Our welding cart has two work lamps, one on its column and one at the torch. Each stands out on a short rail, and I'd like one rail to serve both places; that makes 24 a year.

At its root the rail is held by two M5 × 30 screws, 30 mm apart, into 8 mm steel on the column or a phenolic block at the torch, which is tapped 11.5 mm deep. At the other end a stirrup 2 mm thick clamps on with one M6 × 35 screw, a washer and a lock nut. The stirrup's screw belongs 283 mm from the first root screw on the column, and 261 mm from it at the torch. All screws are parallel. The heavier lamp weighs 0.74 kg with its stirrup. It must not tremble when the cart is moving, and it gets rain and flux dust.

The load is small: 7.3 N at 253 mm beyond the second root screw gives 1.8 N m. Stiffness matters more, and a 20 mm square bar sags only about 0.04 mm at the lamp. 6063-T6 keeps it light, and a black powder coat protects it.

The bar is solid, so the screws can be pulled tight without crushing a hollow wall. Its faces are plain. A groove in each, 4 mm wide and 2 mm deep, would serve neither lamp, take seat from under the screws' heads and raise the sag to about 0.05 mm. Sawing and drilling don't make grooves either: they would need milling or an extrusion die of their own, for 8 m of bar a year. So the rail is sawn from plain 20 mm square bar, and its edges are broken by 0.5 mm for the powder coat.

Twenty millimetres also suit the screws. An M5 × 30 leaves 10 mm for its thread, and an M6 × 35 passes stirrup, bar and washer and still fills its nut.

The rail is sawn to 322 mm and drilled. The root holes are 5.5 mm, at 25 and 55 mm from one end. Near the other end are two 6.6 mm holes, at 286 and 308 mm. Each place uses one of them, so one part fits both lamps.

CAD program (OpenSCAD, mm):

```openscad
// Lamp rail.

$fn = 96;

LAMP_RAIL_L = 322;
LAMP_RAIL = 20;
LAMP_RAIL_EDGE = 0.5;
LAMP_RAIL_HOLES = [25, 55];
LAMP_ATS = [308, 286];
eps = 0.01;

// A block centred on the origin, with all its edges chamfered by edge.
module chamfered_block(size, edge) {
    inset = 2 * edge;
    hull() {
        cube([size.x, size.y - inset, size.z - inset], center = true);
        cube([size.x - inset, size.y, size.z - inset], center = true);
        cube([size.x - inset, size.y - inset, size.z], center = true);
    }
}

// Holes through the rail along x, at the given heights.
module bore(d, heights) {
    for (z = heights)
        translate([0, 0, z])
            rotate([0, 90, 0])
                cylinder(d = d, h = LAMP_RAIL + 2 * eps, center = true);
}

difference() {
    translate([0, 0, LAMP_RAIL_L / 2])
        chamfered_block([LAMP_RAIL, LAMP_RAIL, LAMP_RAIL_L], LAMP_RAIL_EDGE);  // broken for the powder coat
    bore(5.5, LAMP_RAIL_HOLES);
    bore(6.6, LAMP_ATS);
}
```
